This part closes the motor housing inside a robot's wheel, carries the rotor's rear bearing and gives the parking brake a face to rub on. From the housing's end face, outwards positive: the bearing, 19 mm outside and 6 mm wide, lies from -1 to +5 mm; the windings end at -3.8 mm; the brake's friction face is wanted at +7 mm. The housing offers a 70.06 mm bore and four M3 threads on a 77 mm circle. The brake is 56 mm across, fixes with three M3 screws on a 48 mm circle and grips with 1 N m; a power failure at full speed leaves it 60 J to absorb. An 8 mm shaft and two cables, 4.2 and 2.5 mm thick, pass through. An 84 mm bore must slide over everything. 600 a year.

A brake lining would soon score aluminium, so the shield is steel, C45, and its back serves as the friction face. It weighs about 0.33 kg, and one emergency stop of 60 J warms it by only 0.4 K.

Everything that must run true is round, so it is turned. A 70 mm spigot, 2 mm long, centres it in the housing and ends 1.8 mm short of the windings. The flange is 83 mm across, to pass the 84 mm bore, and 7 mm thick, which puts the rubbing face where the brake wants it.

The bearing seat is bored from the spigot's side and ends at a lip with a 16.5 mm hole, 0.1 mm behind the bearing. The lip keeps the bearing off the brake and clears the shaft.

Four clearance holes, three M3 threads and two 5.5 mm cable holes are made on the mill. The steel stays bare, in the dry behind a sealed cover.

CAD program (build123d, mm):

```python
"""End shield. z points outwards; the housing's end face lies at z = 80."""

import math
from build123d import *

MOTOR_D = 70
BRAKE_Z = 87


def bolt_circle(count, diameter, start=0):
    return [(diameter / 2 * math.cos(a), diameter / 2 * math.sin(a)) for a in (math.radians(start + 360 * k / count) for k in range(count))]


SHIELD_SCREWS = bolt_circle(4, 77, 45)
BRAKE_SCREWS = bolt_circle(3, 48, 60)
LEAD_HOLES = [(-31, -5), (-31, 5)]
SHIELD = [(19.02, 78, 0.4), (MOTOR_D, 78, 0.5), (MOTOR_D, 80), (83, 80, 0.4), (83, BRAKE_Z, 0.4), (16.5, BRAKE_Z, 0.3), (16.5, 85.1), (19.02, 85.1)]
CUT = Mode.SUBTRACT
CLEAR = {3: 3.4, 4: 4.5, 5: 5.5, 6: 6.6, 8: 9}


def rod(d, z0, z1, at=((0, 0),), mode=Mode.ADD, on=Plane.XY):
    with Locations(*(on * Pos(x, y, (z0 + z1) / 2) for x, y in at)):
        Cylinder(d / 2, abs(z1 - z0), mode=mode)


def holes(d, z0, z1, at=((0, 0),), on=Plane.XY):
    rod(d, z0, z1, at, CUT, on)


def polygon(points, on=Plane.XY):
    """A sketch through the points; a third number rounds that corner."""
    flat = [p[:2] for p in points]
    if sum(a[0] * b[1] - b[0] * a[1] for a, b in zip(flat, flat[1:] + flat[:1])) < 0:
        flat.reverse()
    with BuildSketch(on) as sketch:
        Polygon(*flat, align=None)
        for x, y, radius in (p for p in points if len(p) == 3):
            fillet(sketch.vertices().sort_by_distance((x, y, 0))[0], radius)
    return sketch.sketch


def chamfered(section):
    """A half section as plain (radius, height) corners."""
    plain, out = [Vector(p[0] / 2, p[1]) for p in section], []
    for k, p in enumerate(section):
        near = (plain[k - 1], plain[(k + 1) % len(plain)])
        out += [plain[k] + (n - plain[k]).normalized() * p[2] for n in near] if len(p) == 3 else [plain[k]]
    return [(v.X, v.Y) for v in out]


def turned(section, mode=Mode.ADD):
    revolve(polygon(chamfered(section), Plane.XZ), Axis.Z, mode=mode)


with BuildPart() as shield:
    turned(SHIELD)
    holes(CLEAR[3], 78, BRAKE_Z, SHIELD_SCREWS)
    holes(3, 78, BRAKE_Z, BRAKE_SCREWS)
    holes(5.5, 78, BRAKE_Z, LEAD_HOLES)

result = shield.part
```
